Skeleton of a passive PCIe accelerator card, 200,000 a year. Millimetres: x from bracket, y above finger edge, z forward of the board's back.

- Body: x 0–267, y 14.65–111.15 (from y 8 behind the bracket's foot), back at z −2.6.
- Board: 1.57 thick, located at (6.5, 72) and (259, 72).
- Air shroud: seats at z 10.3, ceiling z 34.3; M2.5 screws pass at y 22 (x 15, 188, 250) and y 103.8 (x 8, 188, 244).
- Cooler: 474 g, 30 g shocks; flange on z 10.3; body 162 x 73 centred at (100, 62.9), down to z 7.8.
- Power stages: rows at x 41.5 and 146.5, tops z 2.47; their heat goes to the cooler through 1.5 pads squeezed by a quarter.
- Shroud notch: x 150, 21 wide, 3.2 deep; hardly any air may escape there or pass the fins, which start at y 21.35.
- Far end: two M3 screws, y 22.75 and 50.75, z 6.5; cooling air enters below the cooler.

The frame has to carry the cooler, place the board and divide the air, with many bosses and seats. Die-cast A380 gives these in one shot at this volume; seats and holes are machined afterwards.

The deck lies at z 8 to 10.3 and takes the cooler's 140 N of shock on four tapped bosses. Side walls are 2.2 thick at the deck and thin to 1.6 at the back, with 2° of draft inside and 1° outside.

Two tapered 2.4 pins locate the board. A lug backs the bracket's foot. Over each row of stages a bar spans the cooler's opening from z 3.6 to 6.7. That leaves 1.1 on either side, which squeezes a 1.5 pad by a quarter.

Behind the notch a 24 long wall rises to z 34.0, 0.3 under the shroud's ceiling, and at its foot 0.6 from the fins. Three windows in the far end let in the lower air. Deck and seats stay unpainted, so that the bolted metal is grounded.

The part in FreeCAD (millimetres):

```python
"""Frame."""

import FreeCAD as App
import Part
from FreeCAD import Vector
from math import atan2, copysign, cos, radians, tan

LENGTH, TOP, HEIGHT = 267, 111.15, 96.5
BOTTOM, MID = TOP - HEIGHT, TOP - HEIGHT / 2
BOARD_T, BACK, SEAM, FRONT = 1.57, -2.6, 10.3, 36.3
NOTCH_X, NOTCH_W, NOTCH_H = 150, 21, 3.2  # finger room at the slot's latch, flanks at 45 degrees
FACE_T, LEG_T = 2, 2.1
ROW_LOW, ROW_HIGH = MID - 40.9, MID + 40.9
SHROUD_SCREWS = [(x, row) for row, xs in ((ROW_LOW, (15, 188, 250)), (ROW_HIGH, (8, 188, 244))) for x in xs]
SOCKET_SCREW = (258.5, 84)
BOARD_SCREWS = [*SHROUD_SCREWS, SOCKET_SCREW]
M2, M2_CLEAR, M25, M25_CLEAR, M3 = 2, 2.4, 2.5, 2.9, 3
COUNTERSINK_D = 3.7
MOUTH = 0.3
COVER_L = 49
COVER_PITCH = 56.5
COVER_EDGE = 4.5
COVER_PLAY = 0.25
COVER_XS = [37.5 + k * COVER_PITCH for k in range(3)]
TAB_W = 38
CATCH_Y = 101.8
CATCH_Z = 4.7
PLATE_SCREWS = [(133, ROW_LOW), *[(x + COVER_PITCH / 2, ROW_HIGH) for x in COVER_XS[:2]]]
CASE_SCREWS = [*PLATE_SCREWS, SOCKET_SCREW]
KEY_X = 58.2
SHORT_RUN = 12.15
HOOK_NECK = 140
PILOTS = [(6.5, 72), (259, 72)]
PILOT_D = 2.4
CHIP = (94, MID)
PHASE_PITCH = 9
CHOKE_OFF = 43.5
STAGE_OFF = 52.5
STAGE_H = 0.9
MEMORY_CHOKES = (205, 48)
MEMORY_STAGES = (MEMORY_CHOKES[0] + STAGE_OFF - CHOKE_OFF, MEMORY_CHOKES[1])
STAGE_PAD = (5.5, 62, 1.5)
SQUEEZED = 0.75
SOCKET_Y = 98.8
SOCKET_W = 18.9
SOCKET_L = 10
SOCKET_H = 7.1
CHAMBER, CHAMBER_X, CHAMBER_FLANGE = (162, 73, 4), 100, 1.5  # its flange carries all the fins, and is screwed onto the frame's deck
COOLER_SCREWS = [(CHAMBER_X + i * (CHAMBER[0] / 2 + 4), MID + j * 24) for i in (-1, 1) for j in (-1, 1)]
FINS = 55
FIN_T = 0.3
FIN_PITCH = 1.6
FIN_GAP = 1
FIN_Z, STACK_W = SEAM + CHAMBER_FLANGE, (FINS - 1) * FIN_PITCH + FIN_T
STACK_Y, CHAMBER_Z = TOP - LEG_T - FIN_GAP - STACK_W / 2, FIN_Z - CHAMBER[2]
BAR_LOW, BAR_HIGH = BOARD_T + STAGE_H + SQUEEZED * STAGE_PAD[2], CHAMBER_Z - SQUEEZED * STAGE_PAD[2]
SINK_END = 262
SINK_PITCH = 4.9
SINK_L = 69
SINK_HOLES = [(x, y) for x in (22, 48) for y in (-6 * SINK_PITCH, 3 * SINK_PITCH)]
SINK_SCREWS = [(SINK_END - SINK_L + x, MID + y) for x, y in SINK_HOLES]
WALL, DECK, BOSS_D, RIB_T, BAR_W = 2.2, 8, 5.6, 1.8, 5.6
UPSTAND, UPSTAND_L, LATCH_W = FRONT - FACE_T - 0.3, 5, 9
DRAFT_OUT, DRAFT_IN, DRAFT_PLUG = 1, 2, 3  # draft angles in degrees
END_WINDOWS = [(17.4, 20), (25.5, 48), (53.5, 86.3)]
HEEL_T, HEEL_DROP, HEEL_Z = 2.2, 6.5, 2  # a lug under the end wall, which backs the bracket's foot
EXTENDER_HOLES = [(22.75, 6.5), (50.75, 6.5)]  # M3, for the server's card extender
BRACKET_DROP = 15.15
BRACKET_SCREWS = [(4.3, 70.5), (4.3, 108)]
TIE_SCREWS = [(8.2, 35), (31.1, 35)]
TIE_L = 4.5
TIE_BOSS = 2.7
VENT_Z, VENT_W, VENT_L, VENT_YS = 4.9, 3.8, 10, (45, 61)

UP, DOWN = Vector(0, 0, 1), Vector(0, 0, -1)
END_PLANE = App.Placement(Vector(0, 0, 0), App.Rotation(Vector(1, 1, 1), 120))  # drawn in Y and Z, rising along X


def outline(corners, inset=0, z=0):
    """A closed wire from corners (x, y) or (x, y, radius), counterclockwise, drawn in by the inset."""
    count, bends, edges = len(corners), [], []
    for i, (x, y, *radius) in enumerate(corners):
        here = Vector(x, y, z)
        before = (here - Vector(corners[i - 1][0], corners[i - 1][1], z)).normalize()
        following = corners[(i + 1) % count]
        after = (Vector(following[0], following[1], z) - here).normalize()
        half = atan2(before.cross(after).z, before.dot(after)) / 2
        tip = here + (Vector(-before.y, before.x, 0) - before * tan(half)) * inset
        r = radius[0] - copysign(1, half) * inset if radius else 0
        reach = r * abs(tan(half))
        middle = tip + (after - before).normalize() * (r / cos(half) - r)
        bends.append((tip - before * reach, middle, tip + after * reach))
    for i, (start, middle, end) in enumerate(bends):
        if len(corners[i]) > 2:
            edges.append(Part.Arc(start, middle, end).toShape())
        edges.append(Part.LineSegment(end, bends[(i + 1) % count][0]).toShape())
    return Part.Wire(edges)


def oblong(x0, x1, y0, y1, radius):
    return [(x0, y0, radius), (x1, y0, radius), (x1, y1, radius), (x0, y1, radius)]


def drafted(corners, start, end, angle, plane=App.Placement()):
    """A prism between two heights over the plane, which narrows toward its end."""
    inset = abs(end - start) * tan(radians(angle))
    prism = Part.makeLoft([outline(corners, 0, start), outline(corners, inset, end)], True, True)
    prism.Placement = plane
    return prism


def notched_edge(inset, radius=1):
    """The latch notch, from left to right, in an edge that lies inset above the card's lower side."""
    y, half = BOTTOM + inset, NOTCH_W / 2 + inset * tan(radians(22.5))
    return [(NOTCH_X + side * (half - rise), y + rise, radius) for side, rise in ((-1, 0), (-1, NOTCH_H), (1, NOTCH_H), (1, 0))]


def notch_corners():
    return [(NOTCH_X + side * (NOTCH_W / 2 - rise), BOTTOM + rise) for side, rise in ((-1, -2), (1, -2), (1, NOTCH_H), (-1, NOTCH_H))]


def chamber_opening():
    """The frame's window for the vapour chamber, down to the regulator bars."""
    x, y = CHAMBER[0] / 2 + 0.6, CHAMBER[1] / 2 + 0.6
    return drafted(oblong(CHAMBER_X - x, CHAMBER_X + x, MID - y, MID + y, 4), SEAM, BAR_HIGH, DRAFT_PLUG)


def bracket_end_openings():
    """The two vents and the tie's seat in the frame's end at the bracket."""
    z, y = TIE_SCREWS[0][0], TIE_SCREWS[0][1] - BRACKET_DROP
    vents = [oblong(v - BRACKET_DROP - VENT_L / 2, v - BRACKET_DROP + VENT_L / 2, VENT_Z - VENT_W / 2, VENT_Z + VENT_W / 2, 1) for v in VENT_YS]
    seat = oblong(y - TIE_BOSS - 0.3, y + TIE_BOSS + 0.3, z - TIE_BOSS - 0.3, FRONT, 1)
    return [*[drafted(v, 0, WALL + 0.2, DRAFT_PLUG, END_PLANE) for v in vents], drafted(seat, 0, TIE_L, DRAFT_IN, END_PLANE)]


def far_end_openings():
    return [drafted(oblong(y0, y1, 0, DECK - 0.3, 0.8), LENGTH, LENGTH - WALL - 0.8, DRAFT_PLUG, END_PLANE) for y0, y1 in END_WINDOWS]


def guard():
    """The wall that closes the shroud behind the latch notch, and the way past the fins on that side."""
    low, high, end = BOTTOM + LEG_T + 0.2, STACK_Y - STACK_W / 2 - 0.6, NOTCH_W / 2 + 1.5
    wall = drafted(oblong(NOTCH_X - end, NOTCH_X + end, low, high, 0.8), SEAM, UPSTAND, DRAFT_OUT)

    # The notch widens with height, and its two inner corners open into cones
    height, depth, half = UPSTAND - SEAM, 3, NOTCH_W / 2 - NOTCH_H
    lean = height * tan(radians(DRAFT_OUT))
    section = [(0, 0), (lean, height), (-depth, height), (-depth, 0), (0, 0)]
    notch = []
    for side, turn in ((1, 45), (-1, 90)):
        corner = Vector(NOTCH_X + side * half, BOTTOM + NOTCH_H, SEAM)
        profile = Part.Face(Part.makePolygon([corner + Vector(0, y, z) for y, z in section]))
        notch.append(profile.extrude(Vector(side * depth, 0, 0)).rotated(corner, UP, -45 * side))
        notch.append(Part.makeCone(0, lean, height, corner, UP, 45).rotated(corner, UP, turn))
    notch.append(profile.extrude(Vector(2 * half, 0, 0)))
    return wall.cut(notch)


def frame_casting():
    """The frame before it is drilled."""
    lean, clear = (SEAM - BACK) * tan(radians(DRAFT_OUT)), BOARD_T + 0.3
    rim = WALL - (DECK - BACK) * tan(radians(DRAFT_IN))
    tie_y = TIE_SCREWS[0][1] - BRACKET_DROP
    section = [(BOTTOM, SEAM), (BOTTOM + lean, BACK), (TOP - lean, BACK), (TOP, SEAM), (BOTTOM, SEAM)]
    frame = Part.Face(Part.makePolygon([Vector(0, y, z) for y, z in section])).extrude(Vector(LENGTH, 0, 0))
    ends = [e for e in frame.Edges if e.BoundBox.ZMax < BACK + 0.01 and e.BoundBox.XLength < 0.01]
    frame = frame.makeFillet(0.6, ends)
    heel = drafted(oblong(-HEEL_T, HEEL_T, BOTTOM - HEEL_DROP, BOTTOM + 1.2, 0.8), SEAM, HEEL_Z, DRAFT_OUT)
    frame = frame.fuse(heel)
    frame = frame.cut(Part.makeBox(2 * HEEL_T, 300, 100, Vector(-2 * HEEL_T, -150, -50)))
    frame = frame.cut(drafted(notch_corners(), SEAM, BACK, -DRAFT_OUT))
    first, *others = oblong(rim, LENGTH - rim, BOTTOM + rim, TOP - rim, 1.5)
    frame = frame.cut(drafted([first, *notched_edge(rim), *others], BACK, DECK, DRAFT_IN))

    # Bosses for board, backplate and cooler, a catch rib for each cover, and a bar over each row of power stages
    for places, d, end in ((BOARD_SCREWS, BOSS_D + 0.4, BOARD_T), (PLATE_SCREWS, BOSS_D - 0.2, 0), (COOLER_SCREWS, BOSS_D, BAR_LOW), (PILOTS, BOSS_D - 1.6, clear)):
        tip = d / 2 - (DECK - end) * tan(radians(DRAFT_IN))
        for x, y in places:
            frame = frame.fuse(Part.makeCone(d / 2, tip, DECK - end, Vector(x, y, DECK), DOWN))
    for x, y in PILOTS:
        frame = frame.fuse(Part.makeCone(PILOT_D / 2, PILOT_D / 2 - 0.04, clear, Vector(x, y, clear), DOWN))
        frame = frame.fuse(Part.makeCone(PILOT_D / 2 - 0.04, PILOT_D / 2 - 0.4, 0.6, Vector(x, y, 0), DOWN))
    for x in COVER_XS:
        frame = frame.fuse(drafted(oblong(x - TAB_W / 2, x + TAB_W / 2, CATCH_Y - RIB_T / 2, CATCH_Y + RIB_T / 2, 0.5), DECK, CATCH_Z, DRAFT_IN))
    frame = frame.removeSplitter()
    deck = [f for f in frame.Faces if f.BoundBox.ZLength < 0.01 and abs(f.CenterOfMass.z - DECK) < 0.1]
    frame = frame.makeFillet(0.6, [e for f in deck for e in f.Edges])
    for x in (CHIP[0] - STAGE_OFF, CHIP[0] + STAGE_OFF):
        frame = frame.fuse(drafted(oblong(x - BAR_W / 2, x + BAR_W / 2, ROW_LOW + 0.6, CATCH_Y, 1), DECK, BAR_LOW, DRAFT_IN))
    x, y = MEMORY_STAGES
    frame = frame.fuse(drafted(oblong(x - BAR_W / 2, x + BAR_W / 2, y - PHASE_PITCH, y + PHASE_PITCH, 1), DECK, BAR_LOW, DRAFT_IN))

    # Standing into the shroud: the guard behind the latch notch, and a post for the tie's outer screw
    frame = frame.fuse(guard())
    frame = frame.fuse(drafted(oblong(TIE_L - 1.5, TIE_L + UPSTAND_L, tie_y - TIE_BOSS, tie_y + TIE_BOSS, 1.2), SEAM, UPSTAND, DRAFT_OUT))

    # Posts for the screws of bracket, tie and extender
    for z, y in BRACKET_SCREWS:
        frame = frame.fuse(drafted(oblong(0.5, 8, y - BRACKET_DROP - 2.3, y - BRACKET_DROP + 2.3, 1), DECK, clear, DRAFT_IN))
    frame = frame.fuse(drafted(oblong(0.5, TIE_L + 8.5, BOTTOM + 0.8, tie_y + TIE_BOSS + 2, 1), DECK, 3.6, DRAFT_IN))
    for y, z in EXTENDER_HOLES:
        frame = frame.fuse(drafted(oblong(LENGTH - 8.5, LENGTH - 0.5, y - 2.6, y + 2.6, 1), DECK, 3.6, DRAFT_IN))
    frame = frame.removeSplitter()

    # Open to the back: the covers' seats, the way out for the fingers, and the socket's bay, whose roof has a gap for the plug's latch
    for x in COVER_XS:
        side = App.Placement(Vector(x, TOP, 0), App.Rotation(Vector(1, 0, 0), 90))
        frame = frame.cut(drafted(cover_corners(COVER_PLAY), 0, 2 * WALL, 0, side))
    frame = frame.cut(drafted(oblong(KEY_X - SHORT_RUN - 0.8, HOOK_NECK + 0.9, BOTTOM - 2, BOTTOM + 4, 0.5), BACK, clear, DRAFT_IN))
    for half, end in ((SOCKET_W / 2 + 0.6, BOARD_T + SOCKET_H + 0.15), (LATCH_W / 2, SEAM)):
        frame = frame.cut(drafted(oblong(LENGTH - SOCKET_L - 1, LENGTH + 2, SOCKET_Y - half, SOCKET_Y + half, 1), BACK, end, 1.5))
    for opening in [chamber_opening(), *bracket_end_openings(), *far_end_openings()]:
        frame = frame.cut(opening)
    return frame


def end_holes():
    """Tapped holes in the frame's ends: (x, y, z, way along X, thread, depth)."""
    return [*[(0, y - BRACKET_DROP, z, 1, M2, 5) for z, y in BRACKET_SCREWS],
            *[(TIE_L, y - BRACKET_DROP, z, 1, M2, 5.5) for z, y in TIE_SCREWS],
            *[(LENGTH, y, z, -1, M3, 5) for y, z in EXTENDER_HOLES]]


def cover_corners(play=0):
    """A cover's top in X and card Z; with play, its seat in the frame."""
    half, front, lean = COVER_L / 2 + play, COVER_EDGE - COVER_PLAY + play, (COVER_EDGE - BACK) * tan(radians(DRAFT_IN))
    return [(-half - lean, BACK), (half + lean, BACK), (half, front, 1 + play), (-half, front, 1 + play)]


def countersunk(place, way, d, mouth_d, depth):
    """A drill with a 90 degree countersink at its start."""
    drill = Part.makeCylinder(d / 2, depth, place, way)
    return drill.fuse(Part.makeCone(mouth_d / 2, 0, mouth_d / 2, place, way))


frame = frame_casting()
for places, d in ((SHROUD_SCREWS, M25_CLEAR), (CASE_SCREWS + COOLER_SCREWS, M25)):
    for x, y in places:
        frame = frame.cut(Part.makeCylinder(d / 2, SEAM, Vector(x, y, 0)))
for x, y in SINK_SCREWS:
    frame = frame.cut(countersunk(Vector(x, y, DECK), UP, M2_CLEAR, COUNTERSINK_D, SEAM - DECK))
for x, y, z, way, d, depth in end_holes():
    frame = frame.cut(countersunk(Vector(x, y, z), Vector(way, 0, 0), d, d + 2 * MOUTH, depth))

result = frame.removeSplitter()
Part.show(result)
```
